Crews change an aircraft's battery through an opening in its back, 104 mm long and 88 mm wide, and need a light cover that they can lift off with gloved fingers, put back without tools and never fit the wrong way round. With the opening's front edge and the top of two cross bars as datum, the bars are 10 mm wide, centred 6.5 and 98 mm aft, and carry magnets of 6 x 3 mm, flush with their tops, 28 mm each side of the middle; the front bar has a notch from 1.5 to 7.5 mm aft, at least 34 mm wide, and the rear bar a like one from 93 to 99 mm. The body's skin to be continued lies 22.5 mm above the bars in front and 31 mm behind, air at 60 km/h may lift the cover with about 1.6 N, and 1,000 are made yearly.

Steam-moulded foam suits a cover that is thick but must weigh little. The top continues the body's skin and the underside is flat on the bars, which is also where the mould parts. A gap of 0.4 mm runs all round.

Four seats of 6.1 mm in the underside take magnets that meet those of the bars face to face. Between the bars the block is hollowed to walls of about 4 mm.

For gloved fingers there are two pockets, 30 x 16 mm and about 15 mm deep. They leave a 12 mm web between them to pinch, and the foam is kept solid round them.

A key under the front edge, 20 mm wide and 3 mm deep, drops into the front bar's notch. Turned end for end, it would land at 97.5 to 101.5 mm and stand on the rear bar, so the cover cannot close.

CAD program (FreeCAD, mm):

```python
"""Battery hatch. x runs aft and z up: the opening's front edge lies at x = 200, its middle at y = 0, and the tops of the cross bars at z = 135.5."""

import math
import FreeCAD as App
import Part
from FreeCAD import Vector

GLUE = 0.1  # bond line
SEAM = 0.4  # gap round hatches and modules
THRUST_Z = 90  # the propeller's axis, and the body's widest line
BODY = [  # x, half width, bottom, top, fullness above, fullness below
    (36, 23, 67, 113, 2.0, 2.0), (55, 35, 50, 126, 2.1, 2.1), (90, 50, 34, 138, 2.3, 2.3), (140, 64, 22, 148, 2.5, 2.5),
    (200, 74, 12, 158, 2.6, 2.7), (280, 76, 10, 166, 2.6, 3.1), (390, 75, 10, 168, 2.6, 3.4), (520, 67, 10, 160, 2.6, 3.3),
    (650, 55, 14, 146, 2.5, 2.9), (800, 43, 30, 132, 2.5, 2.7), (950, 32, 50, 121, 2.5, 2.5), (1060, 23, 66, 113, 2.4, 2.4),
    (1078, 19, 71, 110, 2.3, 2.3), (1088, 13, 77, 104, 2.2, 2.2), (1092, 6, 84, 96, 2.0, 2.0)]
BODY_STATIONS = (170, 200, 240, 280, 335, 390, 455, 520, 585, 650, 725, 800, 875, 950, 1000, 1035, 1060, 1071, 1078, 1084, 1088, 1091, 1092)
BODY_WALL = 4.2
OPENING_HALF = 44  # half the opening's width
HATCH_FROM, HATCH_TO, HATCH_Z, HATCH_GRIP = 200, 304, 135.5, 277  # battery hatch
FINGER_HOLD, FINGER_Y, FINGER_Z = (30, 16), 14, 150.5  # one each side of its grip
HATCH_KEY = (4, 20, 3)  # it enters the front bar's notch, and won't let the hatch seat end for end
MAGNET_D, MAGNET_H, MAGNET_Y = 6, 3, 28  # north up at the front, south up at the rear
BAR_X = (206.5, 298)


def between(rows, x):
    """The row at x, on smooth curves through the given rows that never overshoot them."""
    steps = [b[0] - a[0] for a, b in zip(rows, rows[1:])]
    rates = [[(v - u) / h for u, v in zip(a, b)] for a, b, h in zip(rows, rows[1:], steps)]
    slopes = [rates[0], *([2 * p * q / (p + q) if p * q > 0 else 0 for p, q in zip(a, b)] for a, b in zip(rates, rates[1:])), rates[-1]]
    k = max(0, min(sum(r[0] <= x for r in rows), len(steps)) - 1)
    h, t = steps[k], (x - rows[k][0]) / steps[k]
    return [(1 + 2 * t) * (1 - t) ** 2 * a + t * (1 - t) ** 2 * h * p + t * t * (3 - 2 * t) * b + t * t * (t - 1) * h * q
            for a, b, p, q in zip(rows[k], rows[k + 1], slopes[k], slopes[k + 1])]


def body_row(x, inset=0):
    """The body's section at x, a wall of inset further in."""
    row, ahead = between(BODY, x), between(BODY, x - 0.1)
    for k, way in ((1, -1), (2, 1), (3, -1)):
        row[k] += way * inset * min(math.hypot(1, (row[k] - ahead[k]) / 0.1), 1.4)
    return row


def spline(points, start, end):
    """A cubic spline through the points at parameters 0, 1, 2..., with exactly the given derivatives at its ends."""
    last = len(points) - 1
    poles = [points[0] + start * (1 / 3), *points[1:-1], points[-1] - end * (1 / 3)]
    for _ in range(40):  # each sweep brings the poles closer to their solution
        for k in range(1, last):
            before, after = 3 if k == 1 else 2, 3 if k == last - 1 else 2
            rest = points[k] * 12 - poles[k - 1] * before - poles[k + 1] * after
            poles[k] = rest * (1 / (12 - before - after))
    curve = Part.BSplineCurve()
    curve.buildFromPolesMultsKnots([points[0], *poles, points[-1]], [4] + [1] * (last - 1) + [4],
                                   [float(k) for k in range(last + 1)], False, 3)
    return curve.toShape()


def oval(row):
    x, wide, low, high, n_up, n_down = row
    edges = []
    for side in (1, -1):
        points = []
        for k in range(17):
            across, up = abs(math.sin(k * math.pi / 16)), math.cos(k * math.pi / 16)
            n, tall = (n_up, high - THRUST_Z) if up > 0 else (n_down, THRUST_Z - low)
            r = (across ** n + abs(up) ** n) ** (-1 / n)
            points.append(Vector(x, side * wide * r * across, THRUST_Z + tall * r * up))
        ways = [Vector(0, way * side * wide * math.pi / 16, 0) for way in (1, -1)]
        edges.append(spline(points, *ways))
    return Part.Wire(edges)


def skin(inset=0):
    """The body as one solid."""
    sections = [oval(body_row(x, inset)) for x in BODY_STATIONS if inset <= 0 or x <= BODY[-4][0]]
    return Part.makeLoft(sections, True, False, False, 8)


def brick(x0, x1, y0, y1, z0, z1):
    return Part.makeBox(x1 - x0, y1 - y0, z1 - z0, Vector(x0, y0, z0))


def rounded_rectangle(length, width, radius, x, z):
    across, up = length / 2 - radius, width / 2 - radius
    corners = [(1, 1, 0), (-1, 1, 90), (-1, -1, 180), (1, -1, 270)]
    arcs = [Part.makeCircle(radius, Vector(x + i * across, j * up, z), Vector(0, 0, 1), turn, turn + 90) for i, j, turn in corners]
    edges = []
    for arc, following in zip(arcs, arcs[1:] + arcs[:1]):
        edges += [arc, Part.makeLine(arc.valueAt(arc.LastParameter), following.valueAt(following.FirstParameter))]
    return Part.Wire(edges)


def tub(length, width, radius, z0, z1, draft, x=0):
    """A rounded block that widens from its foot at z0 toward z1."""
    more = abs(z1 - z0) * math.tan(math.radians(draft))
    return Part.makeLoft([rounded_rectangle(length, width, radius, x, z0),
                          rounded_rectangle(length + 2 * more, width + 2 * more, radius + more, x, z1)], True, True)


def slot(length, width, x, y, z, height):
    """A round-ended block along x, centred at x, y and standing on z."""
    r, half = width / 2, length / 2 - width / 2
    a, b = Vector(x - half, y - r, z), Vector(x + half, y - r, z)
    c, d = Vector(x + half, y + r, z), Vector(x - half, y + r, z)
    outline = Part.Wire([
        Part.LineSegment(a, b).toShape(),
        Part.Arc(b, Vector(x + half + r, y, z), c).toShape(),
        Part.LineSegment(c, d).toShape(),
        Part.Arc(d, Vector(x - half - r, y, z), a).toShape()])
    return Part.Face(outline).extrude(Vector(0, 0, height))


hatch = skin().common(brick(HATCH_FROM + SEAM, HATCH_TO - SEAM, SEAM - OPENING_HALF, OPENING_HALF - SEAM, HATCH_Z, 200))
for x in BAR_X:
    for y in (-MAGNET_Y, MAGNET_Y):
        hatch = hatch.cut(Part.makeCylinder((MAGNET_D + GLUE) / 2, MAGNET_H, Vector(x, y, HATCH_Z)))
for y in (FINGER_Y, -FINGER_Y):
    hatch = hatch.cut(slot(*FINGER_HOLD, HATCH_GRIP, y, FINGER_Z, 30))
room, grip = OPENING_HALF - BODY_WALL, FINGER_Y + FINGER_HOLD[1] / 2 + BODY_WALL
hollow = skin(BODY_WALL).common(brick(BAR_X[0] + MAGNET_D + 1, BAR_X[1] - MAGNET_D - 1, -room, room, 0, 200))
hollow = hollow.cut(brick(HATCH_GRIP - FINGER_HOLD[0] / 2 - BODY_WALL, HATCH_TO, -grip, grip, FINGER_Z - BODY_WALL, 200))
hatch = hatch.cut(hollow)
hatch = hatch.fuse(tub(*HATCH_KEY[:2], 1, HATCH_Z - HATCH_KEY[2], HATCH_Z, 3, BAR_X[0] - HATCH_KEY[0] / 2))

result = hatch
Part.show(result)
```
